A servo motor on a painting robot sits in a round aluminium can, closed by a cast cap. The can holds air at up to 5 kPa against solvent vapour outside. What seals the cap to the can is yours to design.

Measured from the can's axis: the can's end is a milled flat ring, 240 mm inside and 279 mm outside. The cap is also 279 mm across. Its rim is milled flat too and is only 6 mm wide, but thickens inward to about 12 mm from the centre of each screw. There are six M6 screws, equally spaced on a 260 mm circle, the first at 0°. The cap comes off when the motor is serviced, and nothing may stick out past the can's outside. One per robot, 200 a year.

The cap's narrow rim sets the shape. A plain ring wide enough to hold the screws would lie mostly under no metal, where rubber isn't pressed and seals nothing. So the gasket is a band 7 mm wide, from 264 to 278 mm across, that swells into a lobe of 11 mm radius at each screw, where the cap has metal too. Inside each 6.6 mm hole the lobe leaves 7.7 mm of rubber, of which 6.7 mm lie on the can's ring and the last 1 mm hangs harmlessly over its inner edge; outside the hole, 5.7 mm remain.

The outer edge is cut 0.5 mm within the castings, so that the seal doesn't show or catch paint. But squeezed rubber spreads, so the screws mustn't be pulled hard: each gets a sixth of a turn once the cap touches the rubber all round, and threadlocker to hold it there. That squeezes the sheet by 0.17 mm, and the 5.5 mm of it under the rim spread by about 0.35 mm each way. Half a turn would push the edge out by 1.4 mm, well past the castings. The band reaches 1.5 mm past the cap's inner wall, to allow for a cast wall that is out of place.

I use 1.5 mm NBR sheet of 40 Shore A, soft enough to close on two milled faces and proof against grease. It isn't proof against paint solvents: ketones and esters swell it. Only the outer edge meets their vapour, so fit a new gasket whenever the cap comes off. A laser follows the lobed outline as easily as a circle, and needs no die for 200 pieces.

The model, in CadQuery:

```python
"""Can gasket."""

import cadquery as cq

CAN_R = 140
CLEAR = {3: 3.4, 4: 4.5, 5: 5.5, 6: 6.6, 8: 9, 10: 11, 12: 13.5, 16: 17.5, 20: 22}
COVER_WALL = 6
GASKET = 1.5
SCREW_M, SCREW_PCD, SCREW_COUNT = 6, 260, 6


def lasered(d):
    return (
        cq.Workplane("XY")
        .polarArray(SCREW_PCD / 2, 0, 360, SCREW_COUNT)
        .circle(d / 2)
        .extrude(GASKET)
    )


r = CAN_R - 0.5

opening = (
    cq.Workplane("XY")
    .circle(r - (COVER_WALL + 1.5))
    .extrude(GASKET)
    .cut(lasered(22))
)
gasket = (
    cq.Workplane("XY")
    .circle(r - 0.5)
    .extrude(GASKET)
    .cut(opening)
    .cut(lasered(CLEAR[SCREW_M]))
)

result = gasket
```
